An infrared window on a mower's upright tail needs a surround that hides its edge and takes knocks of up to 50 N for it. Use as datum the point on the flat tail face where the centre line crosses a level seam: above the seam is the removable top shell, below it the chassis. The pane is 80 mm wide and 24 high, reaches from about 14.5 below the seam to 9.5 above, and stands 2.4 mm off the face. The flat face ends 18 mm above the seam, and a battery door that must open freely begins 30 mm below it. When the shell is lifted off for service, pane and surround go with it. The tail sees full sun and rain, and 60,000 mowers are built a year.

The surround crosses the seam but may hold on to the shell only, so it is bonded above the seam and hangs free over the chassis. Screws would need bosses in a narrow bar, so glue it is. The upper bar and the tops of the sides give about 600 mm² of bond. A 50 N knock loads that with less than 0.1 MPa in plain shear, though prying at the lower bar is harsher and should be tried.

Outside, the frame is 94 x 40 mm, from 25 below the seam to 15 above, which leaves 5 mm to the battery door. Its opening is 81 x 25 mm, about 0.45 mm clear of the pane all round, and widens outward by 1 degree.

It stands 3.6 mm off the face, 1.2 more than the pane, so a flat object meets the frame first. The outer edge is bevelled to turn knocks aside. It is moulded in ASA, which keeps its colour in the sun.

The part in CadQuery (millimetres):

```python
"""Tail frame. y points to the mower's rear and z up; the brief's datum, on the tail face at the seam, is at (0, 107, 214)."""

import math
import cadquery as cq


def lean(height, draft):
    return abs(height) * math.tan(math.radians(draft))


def contour(width, height, z, inset, radius):
    """A rectangle at height z, moved inward by inset, with round corners."""
    outline = cq.Sketch().rect(width - 2 * inset, height - 2 * inset).vertices().fillet(radius - inset)
    return outline.moved(cq.Location(cq.Vector(0, 0, z)))


def tiers(z0, z1, half_width, levels, radius):
    """The outline lofted straight through levels of (height, inset); heights are -y."""
    sections = [contour(2 * half_width, z1 - z0, z, inset, radius) for z, inset in levels]
    return cq.Workplane("XZ", origin=(0, 0, (z0 + z1) / 2)).placeSketch(*sections).loft(ruled=True)


TAIL_Y = 107

frame = tiers(189, 229, 47, [(-TAIL_Y - 0.05, 0), (-TAIL_Y - 2, 0.1), (-TAIL_Y - 3.6, 1.6)], 5)
pane = tiers(199, 224, 40.5, [(-TAIL_Y, 0), (-TAIL_Y - 4, -lean(4, 1))], 3)

result = frame.cut(pane)
```
